- Yearly need: 60,000, one per micro servo.
- Job: a middle reduction step, 3.33:1 in and 3.33:1 out, on a fixed 0.8 mm pin. Heights from its underside, which rests on another turning gear.
- Input: 9-tooth pinion, module 0.2, 20°, shift +0.45, 2.35 over tips, height -0.25 to 0.85, 3.9 from the pin.
- Output: 30-tooth wheel 1.0 thick, module 0.2, shift -0.45, 6.24 over tips, height 0.85 to 1.85, 3.9 from the pin. It is lowered in after this gear.
- A fixed ceiling at height 2.2; the stack needs 0.15 of end play. Side walls at radius 3.3.
- Worst torque through it 17 N mm, either way, at stall; about 680 rpm when running. Greased.

At stall the upper teeth push with 17 / 0.9 = 19 N on a wheel 1 mm wide. As a stub, one tooth sees 6 x 19 x 0.42 / (1.0 x 0.34²) = 410 MPa at its narrow root. The lower wheel takes 6 N on 0.6 mm and comes out near 250 MPa. Brass would yield; case-hardened 16MnCr5 holds and resists wear.

The gear is one metal injection moulding with 30 teeth below and 9 above. The pinion starts directly on the wheel, where a hob has no run-out.

The ceiling less the end play sets the length at 2.05 mm. A 0.6 mm wheel leaves 0.25 mm to the wheel above. The pinion's top is chamfered 0.15 mm for assembly, and full teeth still cover the whole driven wheel. The bore is reamed to 0.81 mm, chamfered at its lower end to start on the pin.

The model, in build123d:

```python
"""Third gear."""

from math import acos, cos, pi, radians, sin, tan
from build123d import *

UPPER_SEAM = 14.5
SHOULDER = 19.3
WALL = 0.8  # the case's roof over the gears
END_PLAY = 0.15  # wherever a stack is shut in between two mouldings
LEAD_IN = 0.1
CEILING = SHOULDER - WALL
PINION_9 = (0.2, 9, 0.45, 2.35, 0)
WHEEL_30 = (0.2, 30, -0.45, 6.24, 0.035)
PRESSURE_ANGLE, DEDENDUM, PINION_DEDENDUM = 20, 1.25, 1.45  # the pinions' deeper roots clear the wheels' tips at close centres
PIN_PAD_H = 0.1
GEAR_BORE = 0.81
WHEEL_T = 0.6
WHEEL_GAP = 0.25
FAST_GEAR_L = 2 * (WHEEL_T + WHEEL_GAP)
BREAK, TOOTH_LEAD_IN = 0.05, 0.15
GEAR_1_Z = UPPER_SEAM + PIN_PAD_H
GEAR_3_Z = GEAR_1_Z + FAST_GEAR_L
THIRD_GEAR_L = CEILING - END_PLAY - GEAR_3_Z
SPLINE = (0.2, 20, -0.25, 3.9, 0.01)  # on the servo's output shaft, not on this gear; teeth() only compares with it
UP = (Align.CENTER, Align.CENTER, Align.MIN)


def level(z):
    return Plane.XY.offset(z)


def teeth(gear, angle=PRESSURE_ANGLE, thinner=0, grow=0):
    """The outline of an involute gear with a tooth on +x; grow moves tips and roots outward. Gears have round roots, the spline flat ones."""
    module, count, shift, outside, backlash = gear
    pitch_r = module * count / 2
    base_r = pitch_r * cos(radians(angle))
    dedendum = PINION_DEDENDUM if shift > 0 else DEDENDUM
    root_r, tip_r = pitch_r - module * (dedendum - shift) + grow, outside / 2 + grow
    thick = module * (pi / 2 + 2 * shift * tan(radians(angle))) - backlash - thinner

    def involute(a):
        return tan(a) - a

    def at(r, side, turn=0):
        half = thick / (2 * pitch_r) + involute(radians(angle)) - involute(acos(min(base_r / r, 1)))
        return r * cos(turn + side * half), r * sin(turn + side * half)

    foot_r = root_r if gear == SPLINE else max(base_r, root_r + module / 4)
    steps = 4 if foot_r == base_r else 2  # a flank that starts on the base circle takes two arcs
    radii = [foot_r + (tip_r - foot_r) * (k / steps) ** 1.4 for k in range(steps + 1)]
    with BuildLine(mode=Mode.PRIVATE) as tooth:
        for side in (-1, 1):
            for k in range(0, steps, 2):
                ThreePointArc(*[at(r, side) for r in radii[k:k + 3]])
        RadiusArc(at(tip_r, -1), at(tip_r, 1), -tip_r)
        ThreePointArc(at(foot_r, 1), at(root_r, 0, pi / count), at(foot_r, -1, 2 * pi / count))
    return Face(Wire([edge.rotate(Axis.Z, 360 * k / count) for k in range(count) for edge in tooth.edges()]))


def lathe_profile(points):
    """A half section (radius, height) to revolve about z."""
    with BuildSketch(Plane.XZ, mode=Mode.PRIVATE) as profile:
        with BuildLine():
            Polyline(*points, close=True)
        make_face()
    return profile.sketch


def tip_chamfer(d, top, size):
    """The half section of what a chamfer takes off the upper ends of teeth."""
    return lathe_profile([(d / 2 - size, top), (d / 2 + BREAK, top - size - BREAK), (d / 2 + BREAK, top)])


wheel = WHEEL_30
wheel_t = WHEEL_T
pinion = PINION_9
length = THIRD_GEAR_L

with BuildPart() as gear:
    with BuildSketch():
        add(teeth(wheel))
    extrude(amount=wheel_t)
    with BuildSketch(level(wheel_t)):
        add(teeth(pinion))
    extrude(amount=length - wheel_t)
    revolve(tip_chamfer(pinion[3], length, TOOTH_LEAD_IN), Axis.Z, mode=Mode.SUBTRACT)
    Cylinder(GEAR_BORE / 2, length, align=UP, mode=Mode.SUBTRACT)
    Cone(GEAR_BORE / 2 + LEAD_IN, GEAR_BORE / 2, LEAD_IN, align=UP, mode=Mode.SUBTRACT)

result = gear.part
```
